A throwaway cell holds an aqueous sample in a spectrophotometer. Heights are from its standing face.

- Light path: 10 ± 0.1 mm at heights of 8.5 and 15 mm, for a horizontal beam 2.5 mm wide and high, 300 to 900 nm.
- Holder: square well, 12.5 to 13 mm, 30 mm deep, on the beam's axis. Outside limit 12.5 x 12.5 x 45 mm.
- Top opening: takes a pipette tip 8.8 mm across and a soft round plug, 10.7 mm across and 5 mm deep, both on the vertical centreline.
- 1 mL must cover the beam; 2 mL must fit under the plug.
- Loads: 3 N down into the well, 5 N pinch near the top.
- Use: 10 to 50 °C, once, touched on two marked sides only.
- Empty mass: 3.5 g at most.
- Shop limits: walls of 0.9 mm or more except at a short lip; at most 100 mm² of undrafted inside face.
- Quantity: 5 million a year, at low cost.

Path accuracy and a small sample decide the shape. I injection mould it in one piece from UV-transmitting acrylic, which suits the wavelengths and the volume.

A slot 4.2 mm wide lets 1 mL stand above both beams. Its windows are parallel from 8 to 15.5 mm and have 0.5° of draft elsewhere, which keeps the undrafted face within the limit.

The slot opens through curved shoulders into a round neck. The plug's seat is 10.6 mm across, leaving about 0.95 mm of wall in a 12.5 mm head. The seat has six rings, 0.05 mm high, and the upper four grip the plug. Square slot corners would reach a radius of 5.42 mm and trap the core behind the 5.3 mm seat, so they are bevelled 0.5 mm. The clear window is still 3.2 mm wide.

The body is 12.35 mm square up to 30 mm, for play in the tightest well, and the foot is chamfered 2.8 mm on the two ribbed sides to help it enter. Ribs mark the two sides to touch.

The model, in FreeCAD:

```python
"""Cuvette."""

from math import cos, radians, sin, sqrt, tan
import FreeCAD as App
import Part
from FreeCAD import Vector

HEIGHT = 45
WIDTH = 12.5  # standard cuvette (DIN 58963), at the head
BODY, BODY_TOP = 12.35, 30  # the parallel part that stands in the holder; it has play even in a well of 12.5
WALL, FLANGE = 1, 1.1
RIM, RIM_DRAFT = 1, 2
FOOT_CHAMFER = 2.8  # leads into the holder; the narrow foot tips at about 8 degrees, so it belongs in a rack
CORNER_R = 0.3
FLOOR_LIFT, FLOOR_DRAFT = 0.5, 10  # recess that keeps the floor off the bench
BEAM_LOW, BEAM_HIGH = 8.5, 15  # the two usual beam heights of standard holders
PATH = 10  # light path of the standard cuvette, between plane-parallel windows
PARALLEL_PAST = 0.5  # how far the windows stay parallel below the low beam and above the high one
DRAFT = 0.5  # also beyond that: at a height of 20 the path is 10.08
SLOT = 4.2  # width at the low beam
WINDOW = 3.2  # clear width there, between the bevels that let the core's corners pass the seat
SIDE_DRAFT = 0.7
SHOULDER_Z, SHOULDER_R, SHOULDER_ANGLE = 21.5, 14, 45
RIBS, RIB_PITCH, RIB_R, RIB_HEIGHT = 10, 1, 0.5, 0.2
RIB_BEND_R = 15.8  # wider than the shoulder, so that the ribs fade out under its arch
NECK_R, FLUSH_Z = 7, 39.5  # the barrelled sides, and the height from which they are flush with the head
MOUTH, LEAD_IN = 11.2, 0.6
SEAT = 10.6  # round, for a soft plug of 10.7; narrower than the mouth so that the mid-faces fill
BORE_DRAFT = 0.8  # under the seat
RINGS, RING_PITCH = 6, 1.1
RING_HEIGHT, RING_BACK = 0.05, 0.3  # barbs that stretch the neck 1% as it is stripped off the core
SLOPE = tan(radians(DRAFT))
HALF = WIDTH / 2
FOOT_Y = BODY / 2 - FOOT_CHAMFER
FLOOR_Z = FLOOR_LIFT + WALL
SLOT_Y = SLOT / 2 - BEAM_LOW * SLOPE  # inside of a side wall, at the foot
SIDE_Y = SLOT_Y + WALL
SEAT_Z = HEIGHT - LEAD_IN - RINGS * RING_PITCH
HEAD_Z = SEAT_Z - WALL / 2  # the head is full width from here up

ORIGIN = Vector(0, 0, 0)
X, Y, Z = Vector(1, 0, 0), Vector(0, 1, 0), Vector(0, 0, 1)


def polygon(points):
    return Part.Face(Part.makePolygon([*points, points[0]]))


def extrude_both(face, reach):
    """Extrudes a face by the vector reach, each way."""
    return face.translated(reach * -1).extrude(reach * 2)


def rounded_rectangle(length, width, radius, z):
    x, y = length / 2 - radius, width / 2 - radius
    centres = ((x, y), (-x, y), (-x, -y), (x, -y))
    arcs = [Part.makeCircle(radius, Vector(cx, cy, z), Z, 90 * i, 90 * i + 90)
            for i, (cx, cy) in enumerate(centres)]
    edges = []
    for arc, following in zip(arcs, arcs[1:] + arcs[:1]):
        edges += [arc, Part.makeLine(arc.Vertexes[-1].Point, following.Vertexes[0].Point)]
    return Part.Wire(edges)


def plate_inside(z):
    """The point at height z on a flange's inner face."""
    return Vector(BODY / 2 - FLANGE - z * SLOPE, 0, z)


def side_line(y, draft, radius):
    """Rises from y at the foot and curves out into the shoulder."""
    lean, turn = radians(draft), radians(SHOULDER_ANGLE)
    bend = Vector(0, y + SHOULDER_Z * tan(lean), SHOULDER_Z)
    centre = bend + Vector(0, cos(lean), -sin(lean)) * radius
    middle, end = [centre + Vector(0, -cos(lean + t), sin(lean + t)) * radius for t in (turn / 2, turn)]
    return [Part.makeLine(Vector(0, y, 0), bend), Part.Arc(bend, middle, end).toShape()]


def funnel(y, draft, radius):
    """The outline between two side lines, seen along the beam."""
    side = side_line(y, draft, radius)
    end = side[-1].Vertexes[-1].Point
    top = Part.makePolygon([end, Vector(0, end.y, HEIGHT), Vector(0, -end.y, HEIGHT), Vector(0, -end.y, end.z)])
    other_side = [edge.mirror(ORIGIN, Y) for edge in reversed(side)]
    foot = Part.makeLine(Vector(0, -y, 0), Vector(0, y, 0))
    return Part.Face(Part.Wire([*side, *top.Edges, *other_side, foot]))


def sample_room():
    """Slot, funnel, bore and mouth: 2.65 mL to the brim."""
    r, x = SEAT / 2, PATH / 2
    low, high = BEAM_LOW - PARALLEL_PAST, BEAM_HIGH + PARALLEL_PAST
    ring_feet = [SEAT_Z + i * RING_PITCH for i in range(RINGS)]
    rings = [point for z in ring_feet for point in ((r, z), (r - RING_HEIGHT, z + RING_BACK))]

    # The slot's bevelled corners run on up the bore and fade out under the seat
    squares = []
    for z in (0, HEIGHT):
        c = (PATH + WINDOW) / 2 + (z - BEAM_LOW) * SLOPE * sqrt(2)
        squares.append(Part.makePolygon([Vector(c, 0, z), Vector(0, c, z), Vector(-c, 0, z),
                                         Vector(0, -c, z), Vector(c, 0, z)]))
    room = Part.makeLoft(squares, True, True)
    room = room.common(Part.makeBox(WIDTH, HALF, HEIGHT, Vector(-HALF, -HALF / 2, 0)))
    room = room.common(Part.makeCylinder(r, SEAT_Z))

    # Bore, ringed seat and lead-in
    bore = [(0, 0), (r - SEAT_Z * tan(radians(BORE_DRAFT)), 0), *rings, (r, HEIGHT - LEAD_IN),
            (MOUTH / 2, HEIGHT), (0, HEIGHT)]
    bore = polygon([Vector(px, 0, pz) for px, pz in bore]).revolve(ORIGIN, Z, 360)
    room = room.fuse(bore).removeSplitter()

    # Between the windows, whose flats run out under the seat
    flats = [(x - (low - FLOOR_Z) * SLOPE, FLOOR_Z), (x, low), (x, high),
             (x + (HEAD_Z - high) * SLOPE, HEAD_Z), (HALF + WALL, HEIGHT)]
    flats += [(-px, pz) for px, pz in reversed(flats)]
    windows = polygon([Vector(px, 0, pz) for px, pz in flats])
    room = room.common(extrude_both(windows, Y * WIDTH)).removeSplitter()

    # Between the sides
    sides = funnel(SLOT_Y, DRAFT, SHOULDER_R + WALL)
    room = room.common(extrude_both(sides, X * WIDTH)).removeSplitter()
    floor_edges = [e for e in room.Edges if e.CenterOfMass.z < FLOOR_Z + 0.01]
    return room.makeFillet(CORNER_R, floor_edges)


def rib():
    path = side_line(SIDE_Y + RIB_HEIGHT - RIB_R, SIDE_DRAFT, RIB_BEND_R)
    foot, bend = [vertex.Point for vertex in path[0].Vertexes]
    circle = Part.makeCircle(RIB_R, foot, bend - foot)
    return Part.Wire(path).makePipeShell([Part.Wire([circle])], True, False)


def neck():
    """The barrelled outside of the neck."""
    foot_r = NECK_R - FLUSH_Z * SLOPE
    left, right = [Part.makeCone(foot_r, foot_r + HEIGHT * SLOPE, HEIGHT, Vector(0, side * (NECK_R - HALF), 0))
                   for side in (1, -1)]
    return left.common(right)


def outer_body():
    """The cuvette as a solid, before the core hollows it."""
    barrel = neck()
    ribs = [rib().translated(Vector((i - (RIBS - 1) / 2) * RIB_PITCH, 0, 0)).common(barrel)
            for i in range(RIBS)]

    # Sides and shoulders, which the neck cuts to arches
    sides = funnel(SIDE_Y, SIDE_DRAFT, SHOULDER_R)
    cuvette = extrude_both(sides, X * (HALF - WALL / 2)).common(barrel)

    # Window plates
    plate = polygon([plate_inside(HEIGHT), plate_inside(0), Vector(WIDTH, 0, 0), Vector(WIDTH, 0, HEIGHT)])
    plate = extrude_both(plate, Y * WIDTH)
    cuvette = cuvette.fuse([plate, plate.mirror(ORIGIN, X)]).removeSplitter()

    # Rim
    rim_y = HALF - RIM * tan(radians(RIM_DRAFT))
    rim = polygon([Vector(0, -rim_y, HEIGHT - RIM), Vector(0, rim_y, HEIGHT - RIM),
                   Vector(0, HALF, HEIGHT), Vector(0, -HALF, HEIGHT)])
    cuvette = cuvette.fuse(extrude_both(rim, X * HALF)).removeSplitter()

    # Roots of the sides and the neck, along the plates
    roots = []
    for edge in cuvette.Edges:
        centre = edge.CenterOfMass
        if WALL < centre.z < HEIGHT - 2 * RIM and abs(centre.y) < SEAT / 2 and abs(centre.x) > HALF / 2:
            roots.append(edge)
    cuvette = cuvette.makeFillet(CORNER_R, roots)

    # Neighbouring ribs touch inside the wall, so every other one goes first
    for batch in (ribs[::2], ribs[1::2]):
        cuvette = cuvette.fuse(batch + [reed.mirror(ORIGIN, Y) for reed in batch]).removeSplitter()

    # The square outline of body and head, and the chamfered foot
    outline = [rounded_rectangle(side, side, CORNER_R, z)
               for z, side in ((0, BODY), (BODY_TOP, BODY), (HEAD_Z, WIDTH), (HEIGHT, WIDTH))]
    cuvette = cuvette.common(Part.makeLoft(outline, True, True)).removeSplitter()
    chamfer = polygon([Vector(0, FOOT_Y, 0), Vector(0, HALF, 0), Vector(0, HALF, HALF - FOOT_Y)])
    chamfer = extrude_both(chamfer, X * WIDTH)
    cuvette = cuvette.cut([chamfer, chamfer.mirror(ORIGIN, Y)])

    # The recess under the floor
    inset = FLOOR_LIFT * tan(radians(FLOOR_DRAFT))
    recess = Part.makeLoft([
        rounded_rectangle(PATH, 2 * SLOT_Y, 2 * CORNER_R, 0),
        rounded_rectangle(PATH - 2 * inset, 2 * (SLOT_Y - inset), 2 * CORNER_R - inset, FLOOR_LIFT),
    ], True, True)
    recess = recess.makeFillet(CORNER_R, [e for e in recess.Edges if e.CenterOfMass.z > FLOOR_LIFT - 0.01])
    return cuvette.cut(recess).removeSplitter()


result = outer_body().cut(sample_room()).removeSplitter()
Part.show(result)
```
